A shaft-mounted gearbox on a cart's drive needs a link to the frame, to stop its case from turning. Take the output shaft's axis as datum.

- Gearbox face: four M12 threads on a 142 mm circle, at 45° to the horizontal. A rotating hollow shaft of 85 mm stands 15 mm out of the face.
- Frame end: an M16 bolt 465 mm behind the axis and 145 mm above it, between two lugs 36 mm apart. The middle of their gap is 7.5 mm out from the gearbox's face.
- A bought rubber bush, 16 x 40 x 30 long, must sit on that bolt, pressed into the link.
- A beam's underside is 55 mm above the bolt.
- Peak torque on the case is 1,800 N m, in both directions.
- Dust and splashes.
- 240 a year.

The bolt is 487 mm from the shaft, so 1,800 N m becomes 3.7 kN at the bush. A flat plate of 15 mm S355 carries that easily: 130 mm from the shaft, where it is about 160 mm deep, bending gives some 21 MPa. It is laser-cut.

The outline follows the moment, from a 95 mm radius round the gearbox to 36 mm round the bush. That leaves 16 mm of steel about the bush and 19 mm to the beam. The 95 mm centre hole clears the turning shaft by 5 mm all round. The four screw holes are turned against the arm's slope of 17°, so they meet the gearbox's threads.

A cut edge isn't accurate enough for a press fit. The eye is therefore bored to 39.92 mm and chamfered, while two 9 mm holes hold the plate down.

The model, in build123d:

```python
"""Torque arm, drawn along x: the origin is on the shaft's axis, and the frame's bolt on +x. Turned by ARM_SLANT it lies as fitted, with x forward and y up."""

import math
from build123d import *

AXLE_X = 615
CROSS_XS = (-450, 150, AXLE_X, 1060, 1450)
WHEEL_D = 350
AXLE_Z = WHEEL_D / 2
BORE_EDGE = 0.8
HOLLOW_D = 85
ARM_T = 15
ARM_PCD = 142
EYE_Z = 320
MOUNT_SIZE = (16, 40, 30)
MOUNT_SEAT = MOUNT_SIZE[1] - 0.08
EYE_X = CROSS_XS[1]
CLEAR = {3: 3.4, 4: 4.5, 5: 5.5, 6: 6.6, 8: 9, 10: 11, 12: 13.5, 16: 17.5, 20: 22}
SIDES = (-1, 1)  # the arm's two long edges


def circle_of(diameter, count=4, start=45):
    return [(diameter / 2 * math.cos(a), diameter / 2 * math.sin(a)) for a in (math.radians(start + k * 360 / count) for k in range(count))]


def outline(points, plane=Plane.XY):
    """A polygon. A third number at a corner chamfers it, or rounds it if negative."""
    with BuildSketch() as sketch:
        Polygon(*[p[:2] for p in points], align=None)
        for x, y, size in (p for p in points if len(p) > 2):
            corner = sketch.vertices().sort_by_distance((x, y, 0))[0]
            chamfer(corner, size) if size > 0 else fillet(corner, -size)
    face = sketch.face()
    return plane * (face if face.normal_at().Z > 0 else -face)


ARM_EYE = (math.hypot(EYE_X - AXLE_X, EYE_Z - AXLE_Z), 0)
ARM_SLANT = math.degrees(math.atan2(EYE_Z - AXLE_Z, EYE_X - AXLE_X))
ARM_CLAMPS = [(130, 0), (ARM_EYE[0] - 55, 0)]  # holes that hold it down while the eye is bored

hub_r, eye_r = 95, 36
spread = math.acos((hub_r - eye_r) / ARM_EYE[0])
flanks = [[(x + r * math.cos(spread), s * r * math.sin(spread)) for x, r in ((0, hub_r), (ARM_EYE[0], eye_r))] for s in SIDES]
with BuildPart() as arm:
    with BuildSketch():
        add(outline([*flanks[0], *reversed(flanks[1])]))
        Circle(hub_r)
        with Locations(ARM_EYE):
            Circle(eye_r)
    extrude(amount=ARM_T)
    Hole((HOLLOW_D + 10) / 2)
    with Locations(*circle_of(ARM_PCD, 4, 45 - ARM_SLANT)):
        Hole(CLEAR[12] / 2)
    with Locations(*ARM_CLAMPS):
        Hole(CLEAR[8] / 2)
    with Locations(ARM_EYE):
        Hole(MOUNT_SEAT / 2)  # press fit for the rubber bush
    chamfer(arm.edges().filter_by(GeomType.CIRCLE).filter_by(lambda edge: abs(edge.radius - MOUNT_SEAT / 2) < 0.1), BORE_EDGE)

result = arm.part
```
